A processor's heat sink is pulled down by four sprung screws, and something stiff under the circuit board must take their pull so the board doesn't bow. That is this part, one per module, 2,000 a year.

Datum: the processor's centre and the board's underside. The M3 shoulder screws stand at x = ±42, y = ±28 mm. Their 4 mm shoulders pass through the board and must seat on your part. Each spring pulls with up to 30 N. A 0.25 mm insulating film lies between your part and the board.

From the board to the lined floor below there is 3.75 mm, film included, and your part mustn't touch the floor. Sideways, stay within 55 mm of the centre in x and 43 mm in y. The board's central 40 x 40 mm has open vias and must stay uncovered.

Height decides the thickness. 3.75 mm less the film leaves 3.5 mm; a 3 mm plate uses most of it and keeps 0.5 mm off the floor.

The outline is a 96 x 68 mm frame with 6 mm round the screw centres. A 44 x 44 mm window frees the vias with 2 mm to spare on each side. The bars above and below the window are the weakest, 12 mm wide. If 60 N acted at the middle of one over the 84 mm between screws, it would see 60 x 84 / 4 = 1,260 Nmm, or 70 MPa on 18 mm³. Mild steel S235 carries that.

The four holes are tapped M3 through the full 3 mm, so no nuts are needed in the gap, and the screws' shoulders seat on the plate. It is laser-cut, drilled and tapped, tumbled to take off the edges that could cut the film, and zinc plated.

The part in FreeCAD (millimetres):

```python
"""Backplate. The origin is under the processor's centre, on the plate's lower face, 3.25 below the board's underside; z points up to the board."""

import FreeCAD as App
import Part
from FreeCAD import Vector

M3 = 3
PLATE_T = 3
CPU_BOLTS = [(x, y) for x in (-42, 42) for y in (-28, 28)]
thickness = PLATE_T
margin = 6
hole = M3


def rounded_plate(length, width, radius):
    plate = Part.makeBox(length, width, thickness, Vector(-length / 2, -width / 2, 0))
    upright = [e for e in plate.Edges if e.BoundBox.ZLength > thickness / 2]
    return plate.makeFillet(radius, upright)


x, y = CPU_BOLTS[-1]
window = rounded_plate(2 * (x - margin - 14), 2 * (y - margin), 3)
frame = rounded_plate(2 * (x + margin), 2 * (y + margin), margin)
holes = [Part.makeCylinder(hole / 2, thickness, Vector(bx, by, 0)) for bx, by in CPU_BOLTS]
frame = frame.cut([window] + holes)

result = frame
Part.show(result)
```
